This piece keeps a clamping nut captive on a cooler's frame and carries a latch wire. Datum: the nut's axis on the frame's top; x outward, y towards the cooler's middle, z up. It is the left-hand piece: seen from above with y pointing away, outward is to the left.

- Nut: flange 10 × 1.2 mm, body 8.3 mm. Let it float 0.4 mm and lift 4 mm.
- Wire, 1.5 mm thick: it turns about a line along y at x = −7.5, z = 0.8. One leg of its finger loop swings at y = 7.1, from 51° to 86° above level. Its free end lies 3.1 mm above the turning line at 51° and points to +y, with its tip at y = −1.4. Leg and tip pinch the piece with 8 N.
- The wire must stop at both ends of its swing and stay there until a finger moves it.
- Frame: slots 2.2 × 6.5 mm centred on (6.2, 0.7) and (−10.2, 3.3), with ledges 3.1 mm below the top.

The wire may lift the piece with 12 N. 60,000 a year.

Cage, bearing, detent and fastening all fit in one moulding of PA6 V0, which bends enough for snap legs.

The cage is 7 mm high. Its 10.8 mm bore and 9.1 mm lip give the nut 0.4 mm sideways and 4.2 mm of lift. A channel open below holds the wire's axle against the frame.

The wire's tip bears on the end of a slot, and the loop's leg runs in a cut at the far side. The cut's two walls stop the swing. Between them stands a ridge that springs the leg out by 1.1 mm, so the wire rests at either end.

Two snap legs, 6 mm wide, go down the frame's slots. Bent by 0.5 and 0.7 mm, they strain by 1.5 × 0.8 × 0.5 / 4.9² = 2.5 % and 1.5 × 1.2 × 0.7 / 7.4² = 2.3 %. Their barbs have 0.3 mm of room under the ledges, for scatter in both parts. Seen from above, the barbs stand clear of the body, so they need no slide in the mould.

CAD program (CadQuery, mm):

```python
"""Left retainer. Drawn with x outward and mirrored at the end, so outward is -x in the result. Keeps the nut captive and carries the wire. The loop pinches it from front and rear, and its rear leg springs over a ridge between two stops."""

import math
import cadquery as cq

END_T = 4.5
LEDGE_Z = 1.4
NUT_D = 8.3
NUT_FLANGE = 10
NUT_FLANGE_T = 1.2
NUT_LIFT = 4.2
NUT_FLOAT = 0.4
CAGE_R, CAGE_H, CAGE_BORE, LIP_R = 6.5, 7, NUT_FLANGE / 2 + NUT_FLOAT, NUT_D / 2 + NUT_FLOAT
FOOT_X, FOOT_FRONT, FOOT_T, BLOCK_X, BLOCK_YS = 7.2, -5, 2.5, -11.2, (-2.9, 3.8)
SNAPS = ((FOOT_X, 0.7, 1, 1.5, (0.8, 0.6), 0.6, 3.5), (BLOCK_X, 3.3, -1, 4, (1.2, 1), 0.8, 0.95))
SNAP_W = 6
SNAP_L = 4.9
SNAP_GAP = 1
SNAP_ROOM = 0.3  # between barb and ledge, whose thickness is cast across the parting
SNAP_GRIP = END_T - LEDGE_Z + SNAP_ROOM
WIRE_D = 1.5
AXLE_X = -7.5
AXLE_Z = 0.8
STUB_Y = -1.4
STUB_Z = 3.1
SWING = 35  # the wire's swing from stop to stop, in degrees
LOOP_X = 16
LOOP_Z = 19.5
LOOP_YS = (-6.1, 7.1)
RIDGE, RIDGE_X, RIDGE_SLOPE, RIDGE_ZS = 1.1, -4.9, 0.62, (6.5, 8)  # the detent, over which the loop's rear leg springs


def polar(radius, degrees):
    return radius * math.cos(math.radians(degrees)), radius * math.sin(math.radians(degrees))


def retainer_room():
    """What is hollow from below: the cage for the nut's flange, the wire's channel, the window under the detent, and the room round each snap leg."""
    room = cq.Workplane(obj=cq.Solid.makeCone(CAGE_BORE + 0.3, CAGE_BORE, NUT_FLANGE_T + NUT_LIFT))
    room = room.union(
        cq.Workplane("XZ", origin=(AXLE_X, BLOCK_YS[1] + 1, 0))
        .slot2D(2 * AXLE_Z + WIRE_D + 0.3, WIRE_D + 0.3, 90)
        .extrude(BLOCK_YS[1] + 1 - BLOCK_YS[0])
    )
    room = room.union(
        cq.Workplane("XY")
        .polyline([(-8.42, BLOCK_YS[1]), (-5.4, BLOCK_YS[1]), (-2.3, 6.2), (-2.3, 10), (-8.42, 10)])
        .close()
        .extrude(RIDGE_ZS[0], taper=3)
    )
    for face, middle, way, root, (thick, _), _, behind in SNAPS:
        room = room.union(
            cq.Workplane("XY", origin=(face + way * (0.5 - thick - behind) / 2, middle, 0))
            .rect(0.5 + thick + behind, SNAP_W + 2 * SNAP_GAP)
            .extrude(root, taper=3)
        )
    return room


def about_axle(radius, degrees, aside=0):
    """A place in the plane of the wire's swing: along a ray from its axle."""
    (x, z), (dx, dz) = polar(radius, degrees), polar(aside, degrees + 90)
    return AXLE_X + x + dx, AXLE_Z + z + dz


half, leg_y, lean = WIRE_D / 2, LOOP_YS[1], math.degrees(math.atan2(LOOP_Z, LOOP_X))
floor = [about_axle(STUB_Z - half - 0.3, angle) for angle in (60, 85, 110, 135)]
outer, inner = AXLE_X + half + 0.3, about_axle(STUB_Z, 90 + SWING)[0] - half - 0.3
valley, apex = leg_y - half - 0.15, leg_y - half + RIDGE

foot = (
    cq.Workplane("XY")
    .polyline([(2.5, FOOT_FRONT), (FOOT_X, FOOT_FRONT), (FOOT_X, CAGE_R), (0, CAGE_R)])
    .close()
    .extrude(FOOT_T)
    .edges("|Z").edges(">X and <Y").fillet(1)
    .edges("|Z").edges(">X and >Y").fillet(2)
)
retainer = foot.union(cq.Workplane("XY").circle(CAGE_R - 0.1).extrude(0.9))

# the cage's wall and the wire's block
cage = (
    cq.Workplane("XY")
    .moveTo(0, 0)
    .lineTo(*polar(CAGE_R, 52))
    .threePointArc(polar(CAGE_R, 71), (0, CAGE_R))
    .lineTo(0, leg_y + 1)
    .lineTo(BLOCK_X, leg_y + 1)
    .lineTo(BLOCK_X, FOOT_FRONT)
    .lineTo(inner - 0.05, FOOT_FRONT)
    .lineTo(inner - 0.05, BLOCK_YS[0])
    .lineTo(-math.sqrt(CAGE_R**2 - BLOCK_YS[0] ** 2), BLOCK_YS[0])
    .threePointArc(polar(CAGE_R, 240), (0, -CAGE_R))
    .close()
    .extrude(CAGE_H, taper=0.7)
)
retainer = retainer.union(cage)

# the detent's wall
wall = (
    cq.Workplane("XY")
    .polyline([(-9.5, 5), (0.6, 5), (0.6, leg_y + 1.1), (-9.5, leg_y + 1.1)])
    .close()
    .extrude(RIDGE_ZS[1], taper=0.7)
)
retainer = retainer.union(wall)

# the outer tab
tab = (
    cq.Workplane("YZ", origin=(LIP_R, 0, 0))
    .polyline([(-2.6, 0), (2.6, 0), (2.4, CAGE_H - 0.6), (-2.4, CAGE_H - 0.6)])
    .close()
    .extrude(CAGE_R - LIP_R - 0.1)
    .edges("|X").edges(">Z").fillet(1)
)
retainer = retainer.union(tab)

retainer = retainer.cut(retainer_room())
retainer = retainer.cut(cq.Workplane("XY").circle(LIP_R).extrude(CAGE_H))

# the stub's tip bears on this slot's end
slot = (
    cq.Workplane("XZ", origin=(0, STUB_Y, 0))
    .polyline([*floor[1:], (inner, floor[-1][1]), (inner - 0.05, CAGE_H), (outer + 0.05, CAGE_H), (outer, floor[0][1])])
    .close()
    .extrude(STUB_Y - BLOCK_YS[0])
)
retainer = retainer.cut(slot)

# the rear leg's sweep, whose sides are the stops
sweep = (
    cq.Workplane("XZ", origin=(0, valley, 0))
    .polyline([about_axle(3, lean, -half), about_axle(11, lean, -half), about_axle(11, lean + SWING, half), about_axle(3, lean + SWING, half)])
    .close()
    .extrude(-3)
)
retainer = retainer.cut(sweep)

ridge = (
    cq.Workplane("XY", origin=(0, 0, RIDGE_ZS[0]))
    .polyline([(RIDGE_X - (apex - valley) / RIDGE_SLOPE, valley), (RIDGE_X + (apex - valley) / RIDGE_SLOPE, valley), (RIDGE_X, apex)])
    .close()
    .extrude(RIDGE_ZS[1] - RIDGE_ZS[0])
)
retainer = retainer.union(ridge)

for face, middle, way, root, (thick, thin), barb, _ in SNAPS:
    leg = [(0, root + 0.3), (0.07, -SNAP_GRIP), (barb, -SNAP_GRIP), (barb, -SNAP_GRIP - 0.2), (-0.1, -SNAP_L), (0.05 - thin, -SNAP_L),
           (-thin, -SNAP_GRIP), (-thick, root), (-thick - 0.5, root), (-thick - 0.5, root + 0.3)]
    retainer = retainer.union(
        cq.Workplane("XZ", origin=(0, middle, 0))
        .polyline([(face + way * x, z) for x, z in leg])
        .close()
        .extrude(SNAP_W / 2, both=True)
        .edges("|Y")
        .edges(cq.selectors.NearestToPointSelector((face - way * thick, middle, root)))
        .fillet(0.4)
    )

result = retainer.mirror("YZ")
```
